A steel release lever, 5 mm thick, needs a finger pad that shows at a glance where to press. It stays on for good.

Positions are (x, z) in mm from the lever's pivot, x towards its tail, z up:

- The steel's top edge runs through (31, 0), (50, -3), (66, -7.5) and (95.5, -19.5). Its lower edge runs through (31, -6.7), (50, -10.4), (68, -15), (85, -23) and (95.5, -25.5).
- Below lies the operating lever, a dished channel 13 wide inside near its end. After about 6 degrees of travel the pad should land softly on its floor, near (75, -29).
- Above, the fixed handle closes to about 10 from the steel.

The finger presses down with up to 60 N, often in a work glove. Make it for 20,000 levers a year.

Red PVC, moulded straight over the plated steel, gives a soft and visible pad with no fastener. The steel goes into the mould as an insert.

The body is a sleeve 8 mm wide, so each side wall is 1.5 mm at the middle. It wraps the tail from x = 31.5 to just past its end, which also covers the steel's corners. Along the top the pad broadens to an 11 mm paddle for a gloved finger. That is still narrower than the 13 mm channel, so the pad can sink into it.

The underside follows the steel with a little under 2 mm of PVC. After the 6 degree press this layer lands on the channel's floor and cushions the stop.

The top, underside and ends have 4 degrees of draft from the middle plane, where the mould parts. The outer edges are rounded by 1.2 mm on the sleeve and 1.5 mm on the paddle.

The part in CadQuery (millimetres):

```python
"""Release grip."""

from math import tan
import cadquery as cq

LINK_T = 5  # the steel release lever's thickness
RELEASE_NOSE = [(-19.5, -4.8, 1.5), (-19.5, 0, 1.5), (-13.3, 2.4, 50), (-5, 4.5, 4), (-0.5, 5, 4), (4, 4.2, 2)]
RELEASE_OUTLINE = [*RELEASE_NOSE, (16.5, 6.6, 4), (31, 0, 20), (50, -3, 30), (66, -7.5, 30), (95.5, -19.5, 2.5), (95.5, -25.5, 2.5), (85, -23, 10), (68, -15, 30), (50, -10.4, 60), (31, -6.7, 30), (3, -4.5, 20)]
GRIP_OUTLINE = [(31.5, -8.3), (31.5, 1.5), (50, -1.5, 30), (67, -6, 30), (97.5, -19, 2.5), (97.5, -28.8, 2), (84.5, -25, 10), (68, -16.8, 30), (50, -12.1, 60)]
PADDLE_OUTLINE = [(40, -3.3, 2), (47, 2, 3), (68, -5.3, 60), (98, -18.4, 2.5), (98, -26.5, 2.5), (67, -11, 60)]
GRIP_R, PADDLE_R = 1.2, 1.5
GRIP_W, PADDLE_W, GRIP_DRAFT = 8, 11, 4


def outline(corners):
    """The closed wire through the corners on the side plane, each rounded by its radius."""
    points, ends = [cq.Vector(*c[:2]) for c in corners], []
    for k, (at, corner) in enumerate(zip(points, corners)):
        back = (points[k - 1] - at).normalized()
        on = (points[(k + 1) % len(points)] - at).normalized()
        reach = sum(corner[2:]) / tan(back.getAngle(on) / 2)
        ends.append((at + back * reach, at + on * reach))

    wire = cq.Workplane("XZ").moveTo(ends[-1][1].x, ends[-1][1].y)
    for corner, (start, end) in zip(corners, ends):
        wire = wire.lineTo(start.x, start.y)
        if len(corner) > 2:
            wire = wire.tangentArcPoint((end.x, end.y), relative=False)
    return wire.close()


def slab(corners, width, draft, edge):
    """An outline on the side plane, made solid to both sides."""
    return (
        outline(corners)
        .extrude(width / 2, taper=draft)
        .faces("<Y")
        .edges()
        .fillet(edge)
        .mirror("XZ", union=True)
    )


def make_release_lever():
    return outline(RELEASE_OUTLINE).extrude(LINK_T / 2, both=True)


def grip_body():
    """The grip's outside: a sleeve with a broader paddle along its top."""
    sleeve = slab(GRIP_OUTLINE, GRIP_W, GRIP_DRAFT, GRIP_R)
    paddle = slab(PADDLE_OUTLINE, PADDLE_W, GRIP_DRAFT, PADDLE_R)
    return sleeve.union(paddle)


result = grip_body().cut(make_release_lever())
```
